A servo motor in a robot's forearm drives a toothed belt. It needs a mount that also lets the fitter tension the belt. Origin on the motor's axis, u towards the wrist, v up.
- Motor: 60 square, pilot Ø50 by 3, four M4 screws on Ø70 at 45°, put in from the motor's side. It weighs 1.3 kg.
- Forearm: three small pads in one plane, with M4 threads at (−43, 18), (−43, −18) and (39, 0).
- Belt: its other pulley lies 234 along u and 63 below. Two runs at about 35 N each. The motor's pulley begins 11.5 in front of the pads.
- Bosses of Ø12.4 stand at (−27, −38.5) and (49, 21).
- The belt must be adjustable by nearly 2 mm either way.
- 200 a year.

The belt pulls with only 70 N, so a flat plate is enough. S235, 4 mm thick, gives the motor's M4 screws nearly six turns of thread, and no nuts are needed in a cramped place. It is laser-cut, tapped, tumbled and zinc-plated.

Tension is set by sliding the whole plate. The three holes are slots, 4.5 wide with 4 of travel along u. The belt slopes by about 15°, so ±2 along u changes the centre distance by ±1.9 mm.

The hole for the pilot is 50.3. It needs no close fit, because the belt sets the position.

The plate covers the motor's square and reaches out only to the three pads. Its lower edge at −30 passes the boss there with 2.3 mm, and since the plate slides along u this gap stays. The upper corner towards the wrist is cut back for the other boss. With 4 of plate and 4 of screw head, 3.5 mm are left to the level of the pulley.

The part in build123d (millimetres):

```python
"""J6 motor plate."""

import math
from collections import namedtuple
from build123d import *

Seat = namedtuple("Seat", "note face level top at d cored mouth", defaults=[0, None])  # a round recess; a fit has a lead-in at its mouth
Holes = namedtuple("Holes", "note face level points d depth tap sink pitch ream cone", defaults=[False, None, None, False, 0])  # sink: a counterbore; with no d, only that. cone: a countersink
Groove = namedtuple("Groove", "note face level at bore")  # for an O-ring of this bore, in a face
Servo = namedtuple("Servo", "frame length pilot spigot pcd screw flange shaft shoulder reach key end_screw")
Blank = namedtuple("Blank", "thickness outline holes windows bends", defaults=[(), (), ()])  # bends: (middle of the bend along x, angle)


def polar(r, angle, at=(0, 0)):
    return at[0] + r * math.cos(math.radians(angle)), at[1] + r * math.sin(math.radians(angle))


def ring(pcd, count, start=0.0, at=(0, 0)):
    return [polar(pcd / 2, start + 360 * k / count, at) for k in range(count)]


def rounds(*corners):
    """An outline is a list of circles (u, v, r) that a band runs round anticlockwise; r is negative where it is hollow.
    This gives the circles that fillet a polygon's corners (u, v, r)."""
    circles = []
    for (a, b, c) in zip(corners[-1:] + corners[:-1], corners, corners[1:] + corners[:1]):
        come, go = math.atan2(b[1] - a[1], b[0] - a[0]), math.atan2(c[1] - b[1], c[0] - b[0])
        turn = (go - come + math.pi) % math.tau - math.pi
        r = math.copysign(b[2], turn)
        circles.append((*polar(r / math.cos(turn / 2), math.degrees(come + turn / 2) + 90, b), r))
    return circles


def box_outline(u0, v0, u1, v1, r):
    return rounds((u0, v0, r), (u1, v0, r), (u1, v1, r), (u0, v1, r))


def allowance(angle, t):
    """The length of flat that a bend with an inside radius of one thickness takes."""
    return math.radians(abs(angle)) * t * (1 + K_FACTOR)


LEAD_IN = 0.5
K_FACTOR = 0.38
DRILL_POINT = 140
PITCH = {3: 0.5, 4: 0.7, 5: 0.8, 6: 1, 8: 1.25, 10: 1.5, 12: 1.75, 16: 2}
CLEARANCE = {3: 3.4, 4: 4.5, 5: 5.5, 6: 6.6, 8: 9, 10: 11, 12: 13.5, 16: 18}
SERVO_400W = Servo(60, 132, 50, 3, 70, 4, 7, 14, 11.5, 24, 5, 5)
SERVO_200W = SERVO_400W._replace(length=112)
O_RING_CORD = 2.5
O_RING_GROOVE = (3.3, 2)
MOTOR_PLATE_T = 4
SLOT_L = 4
J6_PLATE_BOLTS = [(-43, 18), (-43, -18), (39, 0)]


def motor_plate(outline, servo, bolts):
    slots = [[(u - SLOT_L / 2, v, CLEARANCE[4] / 2), (u + SLOT_L / 2, v, CLEARANCE[4] / 2)] for u, v in bolts]
    return Blank(MOTOR_PLATE_T, outline, [(0, 0, servo.pilot + 0.3)], slots), [Holes("motor screws", "+Z", MOTOR_PLATE_T, ring(servo.pcd, 4, 45), servo.screw, MOTOR_PLATE_T + 2, True)]


J6_PLATE, J6_PLATE_CUTS = motor_plate(rounds((-51, -25, 4), (-32, -30, 6), (29, -30, 5), (47, -7, 4), (47, 7, 4), (38, 10, 4), (30, 30, 5), (-32, 30, 6), (-51, 25, 4)), SERVO_200W, J6_PLATE_BOLTS)


def way(face):
    return Vector(*[float(face[0] + "1") * (face[1] == a) for a in "XYZ"])


def spot(face, level, at=(0, 0)):
    u, v = at[:2]
    return Vector({"X": (level, u, v), "Y": (u, level, v), "Z": (u, v, level)}[face[-1]])


def facing(face, level, at=(0, 0), spin=0):
    """The place of a piece whose z looks the way of that face."""
    return Plane(spot(face, level, at), (0, 1, 0) if face[1] == "X" else (1, 0, 0), way(face)).location * Rot(0, 0, spin)


def band(circles):
    """The band runs straight from each circle to the next. This gives its arc round each: start, middle, end, and the angle that it turns."""
    runs = [math.degrees(math.atan2(b[1] - a[1], b[0] - a[0]) + math.asin((a[2] - b[2]) / math.dist(a[:2], b[:2]))) for a, b in zip(circles, circles[1:] + circles[:1])]
    turns = [(runs[k] - runs[k - 1]) % 360 if circle[2] > 0 else -((runs[k - 1] - runs[k]) % 360) for k, circle in enumerate(circles)]
    return [(*[polar(circle[2], runs[k - 1] + turns[k] * t - 90, circle) for t in (0, 0.5, 1)], turns[k]) for k, circle in enumerate(circles)]


def contour(circles, inset=0.0, axis="Z", level=0.0):
    circles = [(u, v, r - inset) for u, v, r in circles]
    if len(circles) == 1:
        return Wire.make_circle(circles[0][2], Plane(facing("-Y" if axis == "Y" else "+" + axis, level, circles[0])))
    arcs = [[spot(axis, level, p) for p in arc[:3]] for arc in band(circles)]
    return Wire([edge for arc, after in zip(arcs, arcs[1:] + arcs[:1]) for edge in (Edge.make_three_point_arc(*arc), Edge.make_line(arc[2], after[0]))])


def prism(axis, circles, lo, hi, inset=0.0):
    return Solid.extrude(Face(contour(circles, inset, axis, lo)), spot(axis, hi - lo))


def block(x0, y0, z0, x1, y1, z1):
    return Solid.make_box(x1 - x0, y1 - y0, z1 - z0, Plane((x0, y0, z0)))


def broken(profile):
    """A turned piece's section (r, z), with a chamfer at each corner that has a third number."""
    points = []
    for before, corner, after in zip(profile[-1:] + profile[:-1], profile, profile[1:] + profile[:1]):
        for other in (before, after) if len(corner) > 2 else ():
            share = corner[2] / math.dist(corner[:2], other[:2])
            points.append((corner[0] + (other[0] - corner[0]) * share, corner[1] + (other[1] - corner[1]) * share))
        points += [corner] * (len(corner) == 2)
    return points


def section(profile):
    return Face(Wire.make_polygon([(r, 0, z) for r, z in broken(profile)]))


def spun(profile):
    return Solid.revolve(section(profile), 360, Axis.Z)


def tube(bore, outside, lo, hi, edge=0.0):
    corners = [(bore / 2, lo), (outside / 2, lo), (outside / 2, hi), (bore / 2, hi)]
    return [(*p, edge) if edge and p[0] else p for p in corners]


def drilled_depth(holes):
    return holes.depth + 3 * (holes.pitch or PITCH[holes.d]) if holes.tap else holes.depth


def drill_size(holes):
    return round(holes.d - (holes.pitch or PITCH[holes.d]) + 0.01, 1) if holes.tap else holes.d


def cutters(cuts):
    """What the machines take away for a list of flats, seats, grooves and holes."""
    tools = []
    for cut in cuts:
        axis, sign = cut.face[1], float(cut.face[0] + "1")
        if isinstance(cut, Holes) and not cut.d:
            tools += [spun(tube(0, cut.sink[0], -cut.sink[1], 1)).moved(facing(cut.face, cut.level, p)) for p in cut.points]
        elif isinstance(cut, Holes):
            core, deep = drill_size(cut) / 2, drilled_depth(cut)
            steps = [cut.sink] * bool(cut.sink) + [(cut.d, cut.depth)] + [(2 * core, deep)] * cut.tap
            wall = [p for (d, to), start in zip(steps, [-1, *[to for _, to in steps]]) for p in ((d / 2, -start), (d / 2, -to))]
            if cut.cone:
                wall[:1] = [(cut.cone / 2 + 1, 1), (core, core - cut.cone / 2)]
            tool = spun([(0, 1), *wall, (0, -deep - core / math.tan(math.radians(DRILL_POINT / 2)))])
            tools += [tool.moved(facing(cut.face, cut.level, p)) for p in cut.points]
        elif isinstance(cut, Groove):
            middle, (wide, deep) = cut.bore + O_RING_CORD, O_RING_GROOVE
            tools.append(spun(tube(middle - wide, middle + wide, -deep, 0.5)).moved(facing(cut.face, cut.level, cut.at)))
        elif isinstance(cut, Seat):
            r, high = cut.d / 2, abs(cut.top - cut.level) + 0.5
            wall = [(r, 0), (r, high)]
            if cut.mouth is not None:
                mouth = abs(cut.mouth - cut.level)
                wall = [(r, 0), (r, mouth - LEAD_IN), (r + LEAD_IN + 0.2, mouth + 0.2), (r + LEAD_IN + 0.2, high)]
            tools.append(spun([(0, 0), *wall, (0, high)]).moved(facing(cut.face, cut.level, cut.at)))
        else:
            tools.append(prism(axis, box_outline(*cut.box, cut.radius or 0.5), cut.level, cut.top + sign * 0.5))
    return tools


def machine(cuts):
    """Takes the cuts out of the piece that is being built: faces and seats in their order, then all the holes."""
    for cut in cuts:
        if not isinstance(cut, Holes):
            add(cutters([cut]), mode=Mode.SUBTRACT)
    if holes := cutters([cut for cut in cuts if isinstance(cut, Holes)]):
        add(holes, mode=Mode.SUBTRACT)


def blank_face(blank):
    return Face(contour(blank.outline), [*(contour([(u, v, d / 2)]) for u, v, d in blank.holes), *map(contour, blank.windows)])


def folded(blank, base=0.0):
    """The blank bent along y, to an inside radius of one thickness; the face at x = base stays flat."""
    flat, t, far, parts = blank_face(blank), blank.thickness, 2000, []
    strip = lambda a, b: (flat & block(min(a, b), -far, -1, max(a, b), far, 1)).faces()
    sides = {side: sorted((b for b in blank.bends if (b[0] - base) * side > 0), key=lambda b: b[0] * side) for side in (-1, 1)}
    starts = {side: [u - side * allowance(angle, t) / 2 for u, angle in bends] + [side * far] for side, bends in sides.items()}
    parts += [Solid.extrude(face, (0, 0, t)) for face in strip(starts[-1][0], starts[1][0])]
    for side, bends in sides.items():
        place = Location()
        for (_, angle), start, stop in zip(bends, starts[side], starts[side][1:]):
            end, height = start + side * allowance(angle, t), 2 * t if angle > 0 else -t
            for zone in strip(start, end):
                span = zone.bounding_box()
                edge = Face(Wire.make_polygon([(start, y, z) for y, z in ((span.min.Y, 0), (span.max.Y, 0), (span.max.Y, t), (span.min.Y, t))]))
                parts.append(Solid.revolve(edge, abs(angle), Axis((start, 0, height), (0, -side * angle, 0))).moved(place))
            place = place * Pos(start, 0, height) * Rot(0, -side * angle, 0) * Pos(-end, 0, -height)
            parts += [Solid.extrude(face, (0, 0, t)).moved(place) for face in strip(end, stop)]
    return parts


blank = J6_PLATE
cuts = J6_PLATE_CUTS
base = 0.0

with BuildPart() as piece:
    if blank.bends:
        add(folded(blank, base))
    else:
        extrude(blank_face(blank), amount=blank.thickness, dir=(0, 0, 1))
    machine(cuts)

result = piece.part
```
